- Keeps fingers and cables out of a small robot's track loop, seen from the side. Two per robot, 600 a year.
- Datum: the hull's side wall, midway between the two axles and level with them; distances in mm.
- Wheels at 27 to each side, flanges 21.2 in diameter, turning.
- The belt's inner face runs 9.5 from the axles; its upper run arches 3.6 higher in the middle. Its outer edge lies 17.1 from the wall. Inner teeth, 1.2 high, reach out to 12.8 from the wall.
- The hull offers two sockets, centred 5 to each side, 5.2 wide, from 4.2 below to 1.6 above the axles, 7.5 deep. A 2 mm screw comes down into each, 4.4 inside the wall.
- A finger may poke with 10 N in any direction. Nothing may rub.

The only fixed thing inside the loop is the hull wall, so the guard is a plate on a stalk. The plate is 2 mm thick and follows the loop and the flanges with a gap of 0.8 mm. Its face lies 0.3 mm behind the belt's edge, where it can't catch on things. The teeth pass 2 mm behind it.

The stalk, 20 x 8.8 mm, runs low inside the loop and stays clear of the lower run's teeth. Two tenons enter the hull, and the screws pull them up against the sockets' roofs, which takes out the vertical play.

I print it in ABS on its outer face, so the visible side is flat and nothing overhangs. The layers then lie across the stalk, their weak direction. A 10 N push down on the plate's edge hangs on the screws, 16.8 + 4.4 = 21.2 mm away, and gives about 210 N mm there. The pilot holes leave 3.2 x 5.6 mm of each tenon, so the two see 6 MPa. At the plate's end, 20 mm to the side, the push also twists the stalk and puts 25 N on the nearer tenon: at most 84 + 25 x 4.4 = 194 N mm, or 12 MPa. ABS printed this way bears about 20 MPa, so it holds. A 1.2 mm fillet eases the stalk's root at the plate.

The part in FreeCAD (millimetres):

```python
"""Side filler. A flat plate that closes the track's loop without touching the belt, on a stalk whose shoulder lies on z = 0 at the hull."""

import math
import FreeCAD as App
import Part
from FreeCAD import Vector

WALL = 2
PILOT_D = 1.6
AXLE_Y, TRACK_X = 27, 30.3
SEAT_D = 19
FLANGE_D = 21.2
BELT_T, BELT_W, BOW = 1.6, 14.6, 3.6
LUG_H = 2.3
AXLE_Z = SEAT_D / 2 + BELT_T + LUG_H
BOW_R = (AXLE_Y**2 + BOW**2) / (2 * BOW)
BOW_ANGLE = math.asin(AXLE_Y / BOW_R)
FILLER_SUNK, FILLER_GAP, FILLER_R = 0.3, 0.8, 1  # a filler's plate lies just behind the belt's edge, clear of belt and flanges
FILLER_X = TRACK_X + BELT_W / 2 - FILLER_SUNK
TENON_X, TENON_Y, TENON_W, TENON_L, TENON_LOW, TENON_TOP = 16.1, 5, 4.8, 7.3, 9.4, 15  # hold a filler in the hull
STALK_L, STALK_H, STALK_R, STALK_ROOT, TENON_LEAD = 20, 8.8, 2, 1.2, 0.6  # carries the plate, low inside the loop
HULL_W = 41


def block(xs, ys, zs):
    """A box between two values on each axis."""
    return Part.makeBox(xs[1] - xs[0], ys[1] - ys[0], zs[1] - zs[0], Vector(xs[0], ys[0], zs[0]))


def pilot(start, way, depth):
    """The hole that a thread-forming screw cuts into, with its lead-in."""
    return [
        Part.makeCylinder(PILOT_D / 2, depth, start, way),
        Part.makeCone(PILOT_D / 2 + 0.3, PILOT_D / 2, 0.3, start, way),
    ]


def corner(centre, start, end):
    """A rounded corner of the plate, between its two tangent points."""
    middle = centre + ((start + end) * 0.5 - centre).normalize() * FILLER_R
    return Part.Arc(start, middle, end).toShape()


def plate_face(r, clear_r, z):
    """The loop at radius r between the axles, less a circle round each axle, with rounded corners."""
    # centres of the corner arcs on the +x side
    low_x = AXLE_Y - math.sqrt((clear_r + FILLER_R) ** 2 - (r - FILLER_R) ** 2)
    bow_y, top_r = BOW - BOW_R, BOW_R + r
    reach = top_r - FILLER_R
    angle = BOW_ANGLE - math.acos((reach**2 + BOW_R**2 - (clear_r + FILLER_R) ** 2) / (2 * reach * BOW_R))

    edges, bottom, top = [], [], []
    for side in (-1, 1):
        axle = Vector(side * AXLE_Y, 0, z)
        low = Vector(side * low_x, FILLER_R - r, z)
        high = Vector(side * reach * math.sin(angle), bow_y + reach * math.cos(angle), z)
        low_end = Vector(side * low_x, -r, z)
        high_end = Vector(side * top_r * math.sin(angle), bow_y + top_r * math.cos(angle), z)
        low_side = axle + (low - axle).normalize() * clear_r
        high_side = axle + (high - axle).normalize() * clear_r
        edges += [
            corner(low, low_end, low_side),
            Part.Arc(low_side, Vector(side * (AXLE_Y - clear_r), 0, z), high_side).toShape(),
            corner(high, high_side, high_end),
        ]
        bottom.append(low_end)
        top.append(high_end)
    edges.append(Part.LineSegment(*bottom).toShape())
    edges.append(Part.Arc(top[0], Vector(0, r + BOW, z), top[1]).toShape())
    return Part.Face(Part.Wire(Part.sortEdges(edges)[0]))


back, stalk_y = FILLER_X - HULL_W / 2 - WALL, (TENON_LOW + TENON_TOP) / 2 - AXLE_Z

plate = plate_face(SEAT_D / 2 - FILLER_GAP, FLANGE_D / 2 + FILLER_GAP, back).extrude(Vector(0, 0, WALL))
plate = plate.makeChamfer(0.2, [e for e in plate.Edges if abs(e.CenterOfMass.z - back - WALL) < 1e-4])

# the stalk
stalk = block((-STALK_L / 2, STALK_L / 2), (stalk_y - STALK_H / 2, stalk_y + STALK_H / 2), (0, back))
stalk = stalk.makeFillet(STALK_R, [e for e in stalk.Edges if abs(e.CenterOfMass.z - back / 2) < 1e-4])
filler = plate.fuse(stalk).removeSplitter()
root = [
    e
    for e in filler.Edges
    if abs(e.CenterOfMass.z - back) < 1e-4
    and abs(e.CenterOfMass.x) < STALK_L / 2 + 0.1
    and abs(e.CenterOfMass.y - stalk_y) < STALK_H / 2 + 0.1
]
filler = filler.makeFillet(STALK_ROOT, root)

# hollow between the tenons
hollow_x = TENON_Y - TENON_W / 2
tenon_ys = (TENON_LOW - AXLE_Z, TENON_TOP - AXLE_Z)
filler = filler.cut(block((-hollow_x, hollow_x), tenon_ys, (0, back)))

for x in (-TENON_Y, TENON_Y):
    filler = filler.fuse(block((x - TENON_W / 2, x + TENON_W / 2), tenon_ys, (-TENON_L, 0)))
filler = filler.removeSplitter()
filler = filler.makeChamfer(TENON_LEAD, [e for e in filler.Edges if abs(e.CenterOfMass.z + TENON_L) < 1e-4])

for x in (-TENON_Y, TENON_Y):
    start = Vector(x, TENON_TOP - AXLE_Z, TENON_X - HULL_W / 2)
    for tool in pilot(start, Vector(0, -1, 0), TENON_TOP - TENON_LOW):
        filler = filler.cut(tool)

result = filler.removeSplitter()
Part.show(result)
```
